- Encloses the mains controls on the side of a drill motor.
- Datum: middle of the motor's flat seat, 69 wide and 124 tall; x across, y up, heights from the seat (mm).
- Seat: holes for 3.5 mm tapping screws at (±28, ±55.5). Leads come through it.
- Breaker: body 44 x 78 x 18, lying on the seat; its nose, 45 tall and 20 long, must be reached from the -x side.
- Triac: on a heat sink let into the seat; it stands 4 mm above the seat, from y = -51 to -26.5 and 7.7 to either side of the middle.
- Regulator board: 39 x 84 x 1.6, two screw holes 51 apart on its long centre line, 14 below and 37 above its middle.
- Speed control with an M7 bush on the -x side, M16 cord gland on the +x side.
- The machine's carriage leaves 55 mm outwards from the seat.
- 220 V, 11.4 A; splashes, knocks.
- 3,000 a year.

Live parts need an insulating, flame-retardant case that stands knocks, so the box is moulded in PC-ABS V0 with 2.5 mm walls. It is open only towards the seat and measures 69 x 124 x 35 mm.

The breaker needs no screws. Ribs from the back wall end 18.1 mm above the seat and trap its 18 mm body, and two more ribs locate it sideways. Its nose fills a window cut in from the open rim, so the breaker drops straight in.

Splashes could still reach 220 V parts there: the window is 0.2 to 0.5 mm clear above and below the nose, and the breaker's toggle slot is open. So the drill's designer is asked to add a clear silicone boot as a piece of its own, and the drill mustn't be used wet without it. The boot fits over the 7.5 mm of nose outside the box, and its soft dome is 12 mm deep, to clear a toggle that stands 10 mm off the nose. Its lip overlaps the window's edges and the edge of the seat by at least 3 mm; the box's side is flat there.

Stretch alone would hardly press the boot against the nose's long flat sides. Once the box is on its seat, the boot is therefore bonded to the nose, and its lip all round, with neutral alkoxy silicone, which spares PC-ABS and copper. To open the box, the bead is cut along the seat, and it is renewed afterwards.

The board is screwed to two bosses, 24.5 mm above the seat, which leaves 4.9 mm between it and the breaker. Stacking them this way keeps the box narrow.

Speed control and gland have holes of 7.4 and 16.4 mm low in opposite sides, made by pins on slides. The box screws sit at the bottom of deep wells, 4 mm above the seat, so short screws do.

The model, in OpenSCAD:

```openscad
// Switch box. Open toward -z, with the seat at z = 0; x is across the seat, and y is up.

$fn = 96;

BOX_W = 69;
BOX_H = 124;
BOX_DEPTH = 35;
BOX_WALL = 2.5;
BOX_SCREWS = [for (y = [-28, 28], z = [-55.5, 55.5]) [y, z]];

// from the middle of the box's rim
BREAKER_Z = 13.5;
DIAL_Z = -41;
GLAND_Z = -37;
DIAL_X = 17;

BOARD = [39, 84, 1.6];
BOARD_X = 24.5;
BOARD_Z = -3;
BOARD_SCREWS = [-14, 37];

back = BOX_DEPTH - BOX_WALL;
board_points = [for (z = BOARD_SCREWS) [0, BOARD_Z + z]];

eps = 0.01;

// The tapered shapes have their nominal size at z = 0, and start eps below it.
module tapered_circle(r, height, taper) {
    translate([0, 0, -eps])
        cylinder(h = height + eps, r1 = r + eps * tan(taper), r2 = r - height * tan(taper));
}

module tapered_rect(w, h, height, taper) {
    bottom = [w, h] + 2 * eps * tan(taper) * [1, 1];
    top = [w, h] - 2 * height * tan(taper) * [1, 1];
    translate([0, 0, -eps])
        linear_extrude(height = height + eps, scale = [top.x / bottom.x, top.y / bottom.y])
            square(bottom, center = true);
}

module at_corners(w, h, r) {
    for (x = [-1, 1], y = [-1, 1])
        translate([x * (w / 2 - r), y * (h / 2 - r), 0])
            children();
}

module rounded_rect(w, h, r, height, taper) {
    hull()
        at_corners(w, h, r)
            tapered_circle(r, height, taper);
}

// Filled by the breaker's nose; the side stays flat round it for the lip of a bonded boot.
module breaker_window() {
    translate([-BOX_W / 2, BREAKER_Z, 0])
        tapered_rect(12, 46, 18.1, taper = 1);
}

module box_holes() {
    x = BOX_W / 2 - 4;
    // dial
    translate([-x, DIAL_Z, DIAL_X])
        rotate([0, -90, 0])
            cylinder(h = 44, d = 7.4);
    // gland
    translate([x, GLAND_Z, DIAL_X])
        rotate([0, 90, 0])
            cylinder(h = 44, d = 16.4);
}

// Holes for the box's screws, with deep wells for their heads.
module screw_holes() {
    for (p = BOX_SCREWS)
        translate(p)
            rotate_extrude()
                polygon([
                    [0, -eps],
                    [2 - (4 + eps) * tan(1), -eps],
                    [2, 4],
                    [4 - (BOX_DEPTH - 4) * tan(0.7), 4],
                    [4 + eps * tan(0.7), BOX_DEPTH + eps],
                    [0, BOX_DEPTH + eps],
                ]);
}

// screw bosses, and the ribs that the breaker lies between
// drawn upward from the back wall's inside, then turned over to narrow toward the rim
module bosses() {
    to_rim = back + 2 * eps;
    translate([0, 0, back])
        mirror([0, 0, 1]) {
            for (p = BOX_SCREWS)
                translate([p.x * 1.1, p.y * 1.05, 0])
                    rounded_rect(17.6, 17.6, 5.5, to_rim, taper = 0.7);
            for (x = [-59.2 / 2, 59.2 / 2])
                translate([x, BREAKER_Z - 32, 0])
                    tapered_rect(14.8, 2.6, to_rim, taper = 0.7);
            for (side = [-1, 1])
                translate([side * (BOARD[0] + 3.2) / 2, BREAKER_Z, 0])
                    tapered_rect(2.2, 52, back - 18.1, taper = 1);
            for (p = board_points)
                translate(p)
                    tapered_circle(7 / 2, back - BOARD_X, taper = 2);
        }
}

module cavity() {
    difference() {
        rounded_rect(BOX_W - 2 * BOX_WALL, BOX_H - 2 * BOX_WALL, 1.5, back, taper = 1);
        bosses();
    }
}

module board_holes() {
    for (p = board_points)
        translate([p.x, p.y, BOARD_X])
            tapered_circle(2.4 / 2, back + 0.8 - BOARD_X, taper = 0.6);
}

// Tapered block with its back edges rounded.
module body() {
    r = 3;
    taper = 1;
    fillet = 1.5;
    steps = 24;
    fillet_z = BOX_DEPTH - fillet;
    fillet_x = r - fillet_z * tan(taper) - fillet / cos(taper);
    hull()
        at_corners(BOX_W, BOX_H, r)
            rotate_extrude()
                polygon(concat(
                    [[0, 0], [r, 0]],
                    [for (i = [0 : steps])
                        let (a = taper + (90 - taper) * i / steps)
                        [fillet_x + fillet * cos(a), fillet_z + fillet * sin(a)]],
                    [[0, BOX_DEPTH]]
                ));
}

difference() {
    body();
    cavity();
    board_holes();
    screw_holes();
    breaker_window();
    box_holes();
}
```
